We need the large bevel gear of a 15 t screw jack. It turns the lifting screw and also hands the screw's whole thrust, 147 kN, to a roller bearing. Take the bearing's upper face as datum.

The bearing is 70 x 95 mm. Below it, from 19 to 49 mm down, sits a plain bush of 70 mm bore for the side force. The screw's collar, 44 mm across and 6 thick, must rest 30 mm below the datum. Under it the screw has a hexagon 29.8 across flats and 18 long, with a circlip near its end that needs 36 mm of diameter. The lifting nut, 54.85 mm across, comes down to 24 mm below the datum.

The pinion has 9 teeth of module 5.5, 25° pressure angle, 19 mm long and shifted 1.4 mm outward. Its axis crosses the screw's at 90°, 48 mm above the datum. The ratio is 2:1 and the tooth force 14.6 kN. The case is 117 mm inside. Use is slow and greased; 3,000 a year.

The screw and nut have to sit below the bearing's face, so the gear becomes a cup: an 18-tooth rim on top and a deep hollow hub that passes down through bearing and bush.

The well is 57 mm wide, which clears the nut by about 1 mm all round. The hub runs at 69.92 mm in the 70 mm bush. Its wall hangs the load from the rim: 147 kN / 1,288 mm² = 114 MPa. The floor under the collar is 14 mm thick, 147 kN / (π × 44 × 14) = 76 MPa in shear, and carries the 30 mm hexagon bore. A 40 mm recess below it takes the circlip.

It is forged in 16MnCr5 with its teeth, which saves cutting them at this volume, then turned, case-hardened and ground on its seats. Forging asks for a coarse stub tooth, 5° of draft on the rim and 0.8 mm of backlash, which a slow jack tolerates. The teeth are shifted 1.4 mm inward to suit the pinion.

The part in FreeCAD (millimetres):

```python
"""Bevel gear."""

import math
import FreeCAD as App
import Part
from FreeCAD import Vector

SHAFT_Z = 104
PLUG_FLOOR = 7
BEARING_Z = 38
BEARING_BORE = 70
BEARING_H = 18
GEAR_Z, HUB_Z = BEARING_Z + BEARING_H, PLUG_FLOOR + 1
MODULE, PINION_TEETH, GEAR_TEETH, PRESSURE_ANGLE = 5.5, 9, 18, 25
ADDENDUM, DEDENDUM, SHIFT, TOOTH_L, BACKLASH, FORGE_DRAFT = 4.9, 6.3, 1.4, 19, 0.8, 5
GEAR_RIM, GEAR_BACK_R, GEAR_WELL_R, CLIP_ROOM_D, CLIP_ROOM_H = 10, 46, 28.5, 40, 4
SPIGOT_AF = 30
SPIGOT_L = 18
COLLAR_D = 44
COLLAR_H = 6
SCREW_Z = HUB_Z
RUN = 0.08


def tan(angle):
    return math.tan(math.radians(angle))


def line(start, end):
    return Part.LineSegment(start, end).toShape()


def spline(points):
    curve = Part.BSplineCurve()
    curve.interpolate(points)
    return curve.toShape()


def eased(before, corner, after, size):
    """The curve that replaces a corner: an arc of radius size or, if negative, a chamfer."""
    back, ahead = (before - corner).normalize(), (after - corner).normalize()
    if size < 0:
        return Part.LineSegment(corner - back * size, corner - ahead * size)
    half = back.getAngle(ahead) / 2
    length = size / math.tan(half)
    middle = (back + ahead).normalize() * (size / math.sin(half) - size)
    return Part.Arc(corner + back * length, corner + middle, corner + ahead * length)


def outline(points):
    """A face through corners (r, z); a third number is the corner's radius or, if negative, its chamfer.

    The last corner is a sharp one.
    """
    corners = [Vector(p[0], 0, p[1]) for p in points]
    edges, end = [], corners[-1]
    for k, point in enumerate(points):
        if len(point) == 3:
            curve = eased(corners[k - 1], corners[k], corners[k + 1], point[2])
            edges += [line(end, curve.StartPoint), curve.toShape()]
            end = curve.EndPoint
        else:
            edges.append(line(end, corners[k]))
            end = corners[k]
    return Part.Face(Part.Wire(edges))


def turned(points):
    """A round body from its half section: (r, z) about Z."""
    return outline(points).revolve(Vector(0, 0, 0), Vector(0, 0, 1), 360)


def shift(teeth):
    """The pinion's teeth stand further out, and the gear's further in, so that the pinion isn't undercut."""
    return SHIFT if teeth == PINION_TEETH else -SHIFT


def cone_point(teeth, mate, along, height):
    """(r, z) on a bevel gear whose apex is the origin: along is 1 at the heel, height is over the pitch cone."""
    cone = math.atan2(teeth, mate)
    return (along * (MODULE * teeth / 2 + height * math.cos(cone)), along * (MODULE * mate / 2 - height * math.sin(cone)))


TOE = 1 - TOOTH_L / (MODULE / 2 * math.hypot(PINION_TEETH, GEAR_TEETH))


def tooth_gaps(teeth, mate, first):
    """The gaps of a bevel gear: involutes on the back cone that run toward the apex."""
    cone, pressure = math.atan2(teeth, mate), math.radians(PRESSURE_ANGLE)
    pitch_r = MODULE * teeth / 2 / math.cos(cone)
    base_r, floor, tip = pitch_r * math.cos(pressure), shift(teeth) - DEDENDUM, shift(teeth) + ADDENDUM + 0.8
    low, flank = max(shift(teeth) - ADDENDUM, base_r + 0.4 - pitch_r), []
    for height in (low + (tip - low) * (k / 5) ** 1.5 for k in range(6)):
        roll = math.acos(base_r / (pitch_r + height))
        half = (math.pi * MODULE + BACKLASH - 4 * shift(teeth) * math.tan(pressure)) / 4 / pitch_r + math.tan(roll) - roll - math.tan(pressure) + pressure
        flank.append(((pitch_r + height) * math.cos(half) - pitch_r, (pitch_r + height) * math.sin(half)))
    root = (floor, flank[0][1] - (flank[0][0] - floor) * tan(16))

    def at_heel(x, y):
        r, z = cone_point(teeth, mate, 1, x)
        return Vector(r, y, z)

    side = [at_heel(x, y) for x, y in flank]
    other_side = [at_heel(x, -y) for x, y in reversed(flank)]
    corner, other_corner = at_heel(*root), at_heel(root[0], -root[1])
    top, other_top = at_heel(tip + 1, flank[-1][1]), at_heel(tip + 1, -flank[-1][1])
    arc = eased(other_corner, corner, side[0], 1.5)
    other_arc = eased(other_side[-1], other_corner, corner, 1.5)
    wire = Part.Wire([
        arc.toShape(),
        line(arc.EndPoint, side[0]),
        spline(side),
        line(side[-1], top),
        line(top, other_top),
        line(other_top, other_side[0]),
        spline(other_side),
        line(other_side[-1], other_arc.StartPoint),
        other_arc.toShape(),
        line(other_arc.EndPoint, arc.StartPoint),
    ])
    ends = []
    for k in (TOE - 0.12, 1.3):
        matrix = App.Matrix()
        matrix.scale(k, k, k)
        ends.append(wire.transformGeometry(matrix))
    solid = Part.makeLoft(ends, True, True)
    return [solid.rotated(Vector(0, 0, 0), Vector(0, 0, 1), first + k * 360 / teeth) for k in range(teeth)]


def gear_cone(along, height):
    r, z = cone_point(GEAR_TEETH, PINION_TEETH, along, height - SHIFT)
    return r, SHAFT_Z - GEAR_Z - z


def gear_teeth():
    """The toothed rim as forged; z = 0 is the back, which lies on the bearing."""
    toe, heel = gear_cone(TOE, -DEDENDUM - 1), gear_cone(1, ADDENDUM)
    rim = heel[0] + (heel[1] - GEAR_RIM) * tan(FORGE_DRAFT)
    blank = turned([(0, 0), (GEAR_BACK_R, 0), (rim - 0.3, GEAR_RIM - 3, 3), (rim, GEAR_RIM), heel, gear_cone(TOE, ADDENDUM), toe, (0, toe[1])])
    gaps = [
        gap.rotated(Vector(0, 0, 0), Vector(1, 0, 0), 180).translated(Vector(0, 0, SHAFT_Z - GEAR_Z))
        for gap in tooth_gaps(GEAR_TEETH, PINION_TEETH, 90)
    ]
    return blank.cut(gaps)


GEAR_SEAT, HUB_END, GEAR_TOP = SCREW_Z + SPIGOT_L - GEAR_Z, HUB_Z - GEAR_Z, 35
GEAR_WELL, JOURNAL_R = GEAR_SEAT + COLLAR_H - 1, (BEARING_BORE - RUN) / 2
HUB = [(JOURNAL_R, HUB_END, -0.8), (JOURNAL_R, -8), (BEARING_BORE / 2, -7), (BEARING_BORE / 2, 0, 0.8)]
GEAR_WELL_SECTION = [(GEAR_WELL_R, GEAR_TOP), (GEAR_WELL_R, GEAR_WELL, 3), (COLLAR_D / 2 + 0.6, GEAR_WELL), (COLLAR_D / 2 + 0.6, GEAR_SEAT, 0.5)]
CLIP_ROOM = [(CLIP_ROOM_D / 2, HUB_END), (CLIP_ROOM_D / 2, HUB_END + CLIP_ROOM_H, 0.8)]

hex_r = SPIGOT_AF / 2 / math.cos(math.pi / 6)
hexagon = Part.makePolygon([Vector(hex_r * math.cos(k * math.pi / 3), hex_r * math.sin(k * math.pi / 3), 0) for k in (0, 1, 2, 3, 4, 5, 0)])

gear = (
    gear_teeth()
    .fuse(turned([(0, HUB_END + CLIP_ROOM_H), *CLIP_ROOM[::-1], *HUB, (BEARING_BORE / 2 + 2, 0), (0, 1)]))
    .cut(turned([(0, GEAR_TOP), *GEAR_WELL_SECTION, (0, GEAR_SEAT)]))
    .cut(Part.Face(hexagon).extrude(Vector(0, 0, HUB_END)))
    .removeSplitter()
)

result = gear
Part.show(result)
```
